The front edge of an aircraft's battery hatch needs a support that also takes two of its M3 screws. The support lies under 1.8 mm skins whose outside is 54 mm in half width and 76 mm high at y = 140, growing to 88 and 125 mm at y = 260, with heights taken from the pod's seam. The fixed skin ends at y = 225 across the top and at 75 mm height along the sides; the hatch begins there. The screws enter square to the skin at y = 243, 98 mm up on each side. Each is pulled with about 20 N in flight, and hands press on the edge when batteries are changed. Batteries and trim weights must pass beneath. We build 100 aircraft a year.

This support follows a double curve that changes along its width, so I print it in PA12 by laser sintering; at 100 a year a mould would not pay. It is an arch 40 mm wide and 3 mm thick, from y = 212 to 252. That puts 13 mm under the fixed skin for bonding and 27 mm under the hatch as a seat.

The feet end at 50 mm height, which gives 25 mm of bond on each side below the hatch's edge. A 5 mm web along the middle stands 8 mm below the band and stiffens it against a pressing hand, yet leaves the bay open. At each screw a 9 mm boss with a 4 mm hole takes a melted-in M3 insert, because a thread cut in nylon would wear as the hatch is opened again and again.

The model, in FreeCAD:

```python
"""Front hoop. An arch under the hatch's front edge; its front strip and its feet are bonded to the fixed skin."""

import math

import FreeCAD as App
import Part
from FreeCAD import Vector

HANDS = (1, -1)  # left, right
BOND = 0.1  # glue line
POD_ROWS = [  # y, half width, height over the seam, depth under it, fullness above, fullness below
    (20, 0, 0, 0, 0.6, 0.6), (35, 14, 17, 14, 0.6, 0.6), (70, 30, 40, 33, 0.6, 0.6), (140, 54, 76, 57, 0.6, 0.62),
    (260, 88, 125, 84, 0.62, 0.65), (420, 118, 163, 100, 0.63, 0.68), (620, 137, 177, 103, 0.63, 0.7),
    (820, 143, 174, 100, 0.63, 0.72), (1020, 140, 165, 97, 0.64, 0.75), (1200, 130, 157, 93, 0.67, 0.79),
    (1330, 117, 152, 87, 0.72, 0.8), (1440, 102, 149, 72, 0.77, 0.8), (1545, 86, 146, 53, 0.8, 0.8)]
NOSE_Y = POD_ROWS[0][0]
POD_LEAN = {1: 0.07, -1: 0.1}  # both halves lean in from the seam: the chine, and the draft
POD_WALL = 1.8
POD_FIT = POD_WALL + BOND
HOOPS = {  # first and last y, height of the feet, and the y and height of each pair of screws
    "front": (212, 252, 50, [(243, 98)]), "middle": (440, 460, 55, [(450, 88)]),
    "main": (798, 838, 55, [(808, 88), (828, 130)]), "rear": (1490, 1526, 90, [(1501, 124)])}
HOOP_T, REAR_HOOP_T, HOOP_WEB_T, HOOP_WEBS = 3, 4.5, 5, {"front": 8, "middle": 18, "main": 18}  # webs: thickness, and how far each stands below its band; the rear hoop has none


def root(f, low, high):
    """Where f changes its sign between low and high."""
    rising = f(low) < 0
    for _ in range(24):
        mid = (low + high) / 2
        low, high = (mid, high) if (f(mid) < 0) == rising else (low, mid)
    return low


def steps(low, high, count):
    return [low + (high - low) * k / count for k in range(count + 1)]


def closed(*items):
    """A closed wire through edges in their order; straight lines bridge the gaps."""
    ends = [(i.valueAt(i.FirstParameter), i.valueAt(i.LastParameter)) for i in items]
    edges = []
    for item, (_, last), (first, _) in zip(items, ends, ends[1:] + ends[:1]):
        edges.append(item)
        if (last - first).Length > 1e-4:
            edges.append(Part.LineSegment(last, first).toShape())
    return Part.Wire(edges)


def pod_row(y):
    """The row of POD_ROWS at any y, on smooth curves."""
    knots, u = [math.sqrt(r[0] - NOSE_Y) for r in POD_ROWS], math.sqrt(y - NOSE_Y)
    k = min(sum(knot <= u for knot in knots), len(knots) - 1) - 1

    def slope(i, c):
        a, b = max(i - 1, 0), min(i + 1, len(knots) - 1)
        rates = [(POD_ROWS[q][c] - POD_ROWS[p][c]) / (knots[q] - knots[p]) for p, q in ((a, i), (i, b)) if p != q]
        return (rates[0] * (knots[b] - knots[i]) + rates[-1] * (knots[i] - knots[a])) / (knots[b] - knots[a])

    h = knots[k + 1] - knots[k]
    t = (u - knots[k]) / h
    return [(1 + 2 * t) * (1 - t) ** 2 * POD_ROWS[k][c] + t * (1 - t) ** 2 * h * slope(k, c)
            + t * t * (3 - 2 * t) * POD_ROWS[k + 1][c] + t * t * (t - 1) * h * slope(k + 1, c) for c in range(1, 6)]


def pod_skin(y, t, side):
    """The outer skin over (side 1) or under (-1) the seam; t is 0 on the middle line and +-1 at the seam."""
    width, up, down, full_up, full_down = pod_row(y)
    high, full = (up, full_up) if side > 0 else (-down, full_down)
    s, q = abs(t), 1 - abs(t)
    across = s ** 3 + 3 * q * s * s * (1 - POD_LEAN[side]) + 3 * q * q * s * full
    return Vector(math.copysign(width * across, t), y, high * (3 * q * s * s * full + 3 * q * q * s + q ** 3))


def pod_normal(y, t, side):
    across = pod_skin(y, t + 1e-4, side) - pod_skin(y, t - 1e-4, side)
    normal = across.cross(pod_skin(y + 0.01, t, side) - pod_skin(y - 0.01, t, side))
    normal.normalize()
    return normal * side


def pod_point(y, t, side, depth=0.0):
    """The same, depth inside the skin, and still at y."""
    side = -1 if abs(t) == 1 else side
    point = pod_skin(y, t, side)
    if depth:
        n = pod_normal(y, t, side)
        point = point - Vector(n.x, 0, n.z) * (depth / (1 - n.y ** 2))
    return Vector(point.x, y, 0) if abs(t) == 1 else point


def pod_round(y, z, depth=0.0):
    """The t at which the skin has the height z."""
    side = 1 if z > 0 else -1
    return root(lambda t: pod_point(y, t, side, depth).z - z, 0, 1)


def on_pod(y, t, side):
    """The point on the skin, and the direction that looks out."""
    return pod_skin(y, t, side), pod_normal(y, t, side)


def pod_arch(y, side, depth=0.0, way=1):
    curve = Part.BSplineCurve()
    curve.interpolate(Points=[pod_point(y, way * t, side, depth) for t in steps(-1, 1, 24)],
                      Parameters=[float(k) for k in range(25)])
    return curve.toShape()


def pod_shell(side, first, last, outer=0.0, inner=POD_WALL):
    """The layer between two depths of one half of the pod."""
    stations = steps(first, last, max(round((last - first) / 35), 4))
    wires = [closed(pod_arch(y, side, outer), pod_arch(y, side, inner, -1)) for y in stations]
    return Part.makeLoft(wires, True, False, False, 8)


def hoop_screws(name):
    return [on_pod(y, hand * pod_round(y, z), 1) for y, z in HOOPS[name][3] for hand in HANDS]


name = "front"

first, last, feet, _ = HOOPS[name]
hoop = pod_shell(1, first, last, POD_FIT, POD_FIT + (HOOP_T if name in HOOP_WEBS else REAR_HOOP_T))
if name in HOOP_WEBS:
    hoop = hoop.fuse(pod_shell(1, *[(first + last + way * HOOP_WEB_T) / 2 for way in (-1, 1)],
                               POD_FIT + 1, POD_FIT + HOOP_T + HOOP_WEBS[name]))
hoop = hoop.common(Part.makeBox(400, last - first + 20, 200, Vector(-200, first - 10, feet)))

bosses, holes = [], []
for point, normal in hoop_screws(name):
    top = point - normal * (POD_FIT + 1.5)
    bosses.append(Part.makeCylinder(4.5, 7, top, normal * -1))
    holes.append(Part.makeCylinder(2, 20, top - normal * 10, normal))  # for the M3 inserts
hoop = hoop.multiFuse(bosses).removeSplitter()
for hole in holes:
    hoop = hoop.cut(hole)

result = hoop.removeSplitter()
Part.show(result)
```
